A robot's side panel, 3 mm ABS, needs a foot that locates it on a flat deck. The panel slides on from behind and outside, moving forward and inward at 45 degrees, and is then secured at its rear end.

Datum: the robot's centre, X forward, Y left, left side shown. The deck's top is at height 234. Two 6 mm pins stand 8 mm out of it at (59, 279) and (-108, 268). An M5 thread is at about (-247, 160), reached through the open back. The panel's inner face there is close to an ellipse through (-7, 317) and (-327, 0). The panel runs from x = 140 in front round to y = 141 behind.

People lean on the panel with up to 100 N. Dry indoor use. One is needed on each side, 120 a year.

The foot must join a curved ABS panel for good, so I make it of ABS too and bond it. It is flat, so a router cuts it from 6 mm sheet with no mould, and turned over it serves the right side. A 6 mm cutter passes the slots and the hole. A laser won't do: it chars the edge that is bonded, and burning ABS gives off hydrogen cyanide.

The outer edge follows the panel for about 450 mm, which gives 450 × 6 = 2,700 mm² of bond, 0.04 MPa under the 100 N lean. The strip is about 45 mm deep, enough to reach past the pins.

Each pin gets a 7 mm slot that opens forward and inward, along the panel's own path. The slots widen toward their mouths, so the panel finds its pins without being seen. They leave 0.5 mm on each side of a pin. At 6 mm thick, the rib stays below the pins' 8 mm. A single 7 mm hole at the rear takes the M5 screw, which stops the panel from sliding back.

The model, in build123d:

```python
"""Side foot rib, for the left side. X and Y count from the robot's centre; z = 0 is the deck's top, at height 234."""

import math
from bisect import bisect
from functools import cache
from build123d import *

HEIGHT = 1500
WALL = 3
BOND = 0.1
HEAD_INSET = 8
TOWER = [
    (40, -343, 343, 343, 0, 2, 2),
    (105, -343, 343, 343, 0, 2, 2),
    (215, -330, 320, 323, -6, 2, 2),
    (450, -328, 294, 298, -25, 2.1, 2.15),
    (650, -328, 271, 282, -45, 2.2, 2.3),
    (850, -325, 232, 263, -65, 2.1, 2.5),
    (1100, -319, 160, 236, -90, 2.2, 2.8),
    (1240, -314, 125, 219, -105, 2.5, 3),
    (1300, -312, 98, 207, -110, 2.4, 3),
    (1360, -310, 58, 184, -120, 2.2, 2.8),
    (1420, -307, 29, 170, -130, 2.2, 2.7),
    (1470, -304, 3, 160, -145, 2.2, 2.7),
    (1520, -300, -50, 148, -170, 2.3, 2.7),
]
SCREEN_TILT, SCREEN_X, SCREEN_Z = 21, 210, 956
CHEST_HALF, CHEST_FOOT, CHEST_TOP, CHEST_R = 158, -270, 335, 65  # in the screen's plane
CHEST_FLARE, CHEST_DEPTH, CHEST_BLEND, CHEST_EDGE, CROWN_R = 0.35, 220, 45, 22, 34
BEARINGS = [0, 9, 17, 23, 28, 32, 35, 37.5, 40, 42.5, 45, 48, 52, 57, 63, 70, 78, 87, 97, 108, 119, 130, 141, 151, 161, 171, 180]
LEVELS = [70, 90, 110, 135, 165, 200, 245, 300, 365, 430, 490, 540, 578, 605, 625, 641, 655, 667, 678, 688, 698, 708, 719, 731, 745, 762, 783, 810, 845, 890, 945, 1005,
          1060, 1110, 1150, 1182, 1207, 1227, 1244, 1260, 1275, 1290, 1305, 1321, 1338, 1357, 1378, 1400, 1422, 1442, 1459, 1473, 1484, 1493, 1499.5, 1504, 1506.7, 1507.9]
DECK_T = 4
MAIN_Z = 230
EQUIPMENT_Z = 500
UPPER_Z = 860
HEAD_PLATE_Z = 1200
MAIN_TOP, EQUIPMENT_TOP, UPPER_TOP, HEAD_PLATE_TOP = (z + DECK_T for z in (MAIN_Z, EQUIPMENT_Z, UPPER_Z, HEAD_PLATE_Z))
RIB_T = 6
RIB_W = 48
RIB_SCREW = 34
RIB_HOLE = 7
RIB_TONGUE = (45, 24)
SIDE_SLIDE = -45
SIDE_FOOT_RIB = (MAIN_TOP, (70, 151), (78, 112), 147, SIDE_SLIDE)
UP = (0, 0, 1)
AHEAD = (1, 0, 0)
LEFT = (0, 1, 0)
SIN, COS = math.sin(math.radians(SCREEN_TILT)), math.cos(math.radians(SCREEN_TILT))
FAR = 400


def polar(r, angle):
    return r * math.cos(math.radians(angle)), r * math.sin(math.radians(angle))


def holes(d, spots):
    for spot in spots:
        with Locations(spot):
            Circle(d / 2, mode=Mode.SUBTRACT)


def outline(corners, radii=0):
    """A closed outline with a radius at each corner."""
    with BuildSketch() as shape:
        with BuildLine():
            Polyline(*corners, close=True)
        make_face()
        for spot, r in zip(corners, radii if isinstance(radii, list) else [radii] * len(corners)):
            if r:
                fillet(shape.vertices().sort_by_distance((*spot, 0))[0], r)
    face = shape.face()
    return Sketch([face if face.normal_at().Z > 0 else -face])


def arcs(points):
    for k in range(0, len(points) - 2, 2):
        ThreePointArc(*points[k:k + 3])


@cache
def tower_row(z):
    """The tower's sizes at a height, on curves through its rows that never overshoot them."""
    k = min(max(bisect([r[0] for r in TOWER], z) - 1, 0), len(TOWER) - 2)

    def rate(i, c):
        p, q = ((TOWER[j + 1][c] - TOWER[j][c]) / (TOWER[j + 1][0] - TOWER[j][0]) for j in (max(i - 1, 0), min(i, len(TOWER) - 2)))
        return 2 * p * q / (p + q) if p * q > 0 else 0

    a, b = TOWER[k:k + 2]
    h = b[0] - a[0]
    t = (z - a[0]) / h
    return [(1 + 2 * t) * (1 - t) ** 2 * a[c] + t * (1 - t) ** 2 * h * rate(k, c) + t * t * (3 - 2 * t) * b[c] + t * t * (t - 1) * h * rate(k + 1, c) for c in range(1, 7)]


def corner(a, b, r):
    """Distance from the rounded edge between two faces that lie a and b away."""
    return math.hypot(max(a + r, 0), max(b + r, 0)) + min(max(a, b) + r, 0) - r


def outside(x, y, z):
    """How far a point is outside the skin: the tower, with the chest blended on, faced for the screen and crowned."""
    rear, front, half, mid, n_front, n_rear = tower_row(z)
    long, n = (front - mid, n_front) if x > mid else (mid - rear, n_rear)
    tower = ((abs((x - mid) / long) ** n + abs(y / half) ** n) ** (1 / n) - 1) * half
    out, up = (x - SCREEN_X) * COS + (z - SCREEN_Z) * SIN, (z - SCREEN_Z) * COS - (x - SCREEN_X) * SIN
    chest = corner(abs(y) - CHEST_HALF, max(CHEST_FOOT - up, up - CHEST_TOP), CHEST_R) + CHEST_FLARE * out * (1 + out / CHEST_DEPTH)
    body = -corner(-tower, -chest, CHEST_BLEND)
    return corner(corner(body, out - HEAD_INSET, CHEST_EDGE), z - HEIGHT - HEAD_INSET, CROWN_R)


def skin_point(start, way):
    """Where a ray from inside meets the skin, and the normal there."""
    near, far = 0, 2 * FAR
    for _ in range(28):
        t = (near + far) / 2
        spot = [s + t * w for s, w in zip(start, way)]
        near, far = (t, far) if outside(*spot) < 0 else (near, t)
    spot = Vector(spot)
    return spot, Vector([outside(*(spot + Vector(w) / 50)) - outside(*(spot - Vector(w) / 50)) for w in (AHEAD, LEFT, UP)]).normalized()


@cache
def section(z):
    spine = 60 * math.sin(math.pi * min(z, 1100) / 1400) ** 2 - 170 * (max(z - 700, 0) / 800) ** 1.5  # runs behind the chest and up into the head
    return [skin_point((spine, 0, z), (*polar(1, a), 0)) for a in BEARINGS]


@cache
def hull(depth):
    """All that lies so far or further under the skin."""
    wires = []
    for z in LEVELS:
        left = [spot - normal * depth for spot, normal in section(z)]
        if z in (LEVELS[0], LEVELS[-1]):
            left = [Vector(p.X, p.Y, left[0].Z) for p in left]
        points = left[::-1] + [Vector(p.X, -p.Y, p.Z) for p in left[1:-1]]
        wires.append(Wire([Edge.make_spline(points, periodic=True, parameters=[180 - a for a in BEARINGS[:0:-1]] + [180 + a for a in BEARINGS])]))
    return Solid.make_loft(wires)


@cache
def seat(depth, start, way, ahead=None):
    """The plane that touches a hull where a ray from inside meets it."""
    spot, normal = max(hull(depth).find_intersection_points(Axis(start, way)), key=lambda hit: hit[0].dot(Vector(way)))
    ahead = Vector(ahead) if ahead else Vector(UP).cross(normal)
    return Plane(spot, ahead - normal * ahead.dot(normal), normal)


def plan(z, bearing, depth, centre=0):
    """The point of a level's outline at a bearing, so far under the skin."""
    way = Vector(polar(1, bearing))
    spot, normal = skin_point((centre, 0, z), way)
    return tuple(round(v, 2) for v in spot - way * (depth / normal.dot(way)))[:2]


def spread(first, last, count):
    return [first + (last - first) * k / (count - 1) for k in range(count)]


def bond_line(z, first, last, count=7, depth=WALL, centre=0):
    """Points on the inside of a shell, less the adhesive."""
    spots = [seat(depth, (centre, 0, z), (*polar(1, a), 0)) for a in spread(first, last, count)]
    return [tuple(round(v, 2) for v in s.origin - s.z_dir * BOND / 2)[:2] for s in spots]


def rib_spot(z, bearing):
    return tuple(round(v) for v in plan(z, bearing, RIB_SCREW))


def rib_pins(rib):
    return [rib_spot(rib[0], a) for a in rib[2]]


def rib_screws(rib):
    return [] if rib[3] is None else [rib[3] if isinstance(rib[3], tuple) else rib_spot(rib[0], rib[3])]


rib = SIDE_FOOT_RIB
hole = RIB_HOLE

z, (first, last), _, screw, opening = rib
rim, inner = bond_line(z + RIB_T, first, last), [plan(z, a, RIB_W) for a in spread(first, last, 3)]
mouth = [(0, RIB_HOLE / 2), (RIB_HOLE, RIB_HOLE / 2), (RIB_W, 1.5 * RIB_HOLE)]
with BuildPart() as part:
    with BuildSketch():
        with BuildLine():
            arcs(rim)
            arcs(inner)
            Line(rim[0], inner[0])
            Line(rim[-1], inner[-1])
        make_face()
        if isinstance(screw, tuple):
            with Locations((screw[0] + RIB_TONGUE[0] / 2, screw[1])):
                SlotCenterToCenter(*RIB_TONGUE)
        for spot in rib_pins(rib):
            add(Pos(spot) * Rot(Z=opening) * outline(mouth + [(x, -y) for x, y in mouth[::-1]]), mode=Mode.SUBTRACT)
        holes(RIB_HOLE, rib_pins(rib))
        holes(hole, rib_screws(rib))
    extrude(amount=RIB_T, dir=UP)

result = part.part
```
